- One piece with three jobs in a toy kit: a plane's tail fin, a boat's rudder, and a walking puppy's spinning tail.
- As fin or rudder it sits on a fixed 3 mm bar, in a slot 4.2 mm wide at its narrowest.
- As tail it sits across a 3 mm peg with a key 1.1 mm wide that reaches 2.3 mm from the axis. It turns at 3,800 rpm, and the table is 27 mm below.
- The spinning tail is all that makes the puppy move. The puppy weighs 0.19 N, so the shaking force should be a little more than that, and not several times as much.
- Put on and taken off by children, without tools.
- 200,000 a year.

The puppy sets the mass. The outline has about 170 mm² and is mostly 1 mm thick, or some 0.19 g, centred 9 mm from the clip. At 400 rad/s that shakes with 0.00019 x 0.009 x 400² = 0.27 N, a little over the puppy's weight. The tip is left 1.2 mm thick, where each bit of mass counts most. The furthest corner is about 17 mm out, clear of the table.

The clip is 4 mm wide, to run in the 4.2 mm slot, with a 2.9 mm bore and a 2.7 mm mouth. So short a ring would be stiff, so a slit runs 5.4 mm from its centre into the blade and lets the front jaw spring. On the peg, the mouth straddles the key, which drives the tail round.

It is an ABS moulding, parted in the middle of its thickness.

The model, in CadQuery:

```python
"""Fin."""

import cadquery as cq

PEG = 3.0
CLIP_D, CLIP_W, CLIP_REACH, CLIP_SLIT_W = 4.8, 4.0, 2.1, 1.0  # every clip is slit so far that its jaws pass the bar without yielding, and spring back onto it
LINK_CLIP_D = 5.4
FIN = [(-2.3, 0.6), (-1.4, 8.6), (0.9, 13.1), (4.9, 15.9), (8.5, 15), (10.5, 11), (11.2, 5.1), (10.6, 0.6)]
FIN_HEEL, FIN_TIP_Y = [(6.5, -0.1), (2.1, 1.0)], 9.5
FIN_T, FIN_TIP_T = 1.0, 1.2  # as the puppy's tail it shakes with little more than the puppy's weight; a heavier one makes it hop backward
FIN_SLIT, FIN_SQUEEZE, FIN_MOUTH = 5.4, 0.1, 2.7  # only its front jaw springs


def clip_bore(angle, slit, squeeze, mouth):
    """Slit, bore, throat and flared mouth of a C-clip that opens toward angle."""
    half = [(0, mouth / 2), (1.1, mouth / 2), (CLIP_REACH, 1.65), (LINK_CLIP_D / 2 + 0.1, 2.0)]
    return (
        cq.Workplane("XY", origin=(0, 0, -CLIP_W))
        .circle((PEG - squeeze) / 2)
        .extrude(2 * CLIP_W)
        .moveTo(-slit / 2, 0)
        .slot2D(slit, CLIP_SLIT_W)
        .extrude(2 * CLIP_W)
        .polyline([(x, -y) for x, y in half] + half[::-1])
        .close()
        .extrude(2 * CLIP_W)
        .rotate((0, 0, 0), (0, 0, 1), angle)
    )


# the tip stays thick: it is the puppy's off-centre weight
thinning = cq.Workplane("XY", origin=(-5, -2, FIN_T / 2)).box(20, FIN_TIP_Y + 2, 1.5, centered=False)

fin = (
    cq.Workplane("XY")
    .spline(FIN)
    .lineTo(*FIN_HEEL[0])
    .lineTo(*FIN_HEEL[1])
    .close()
    .extrude(FIN_TIP_T / 2)
    .faces(">Z")
    .edges("%BSPLINE")
    .chamfer(0.25)
    .cut(thinning)
    .mirror("XY", union=True)
    .union(cq.Workplane("XY").cylinder(CLIP_W, CLIP_D / 2))
    .cut(clip_bore(-90, FIN_SLIT, FIN_SQUEEZE, FIN_MOUTH))
)

result = fin
```
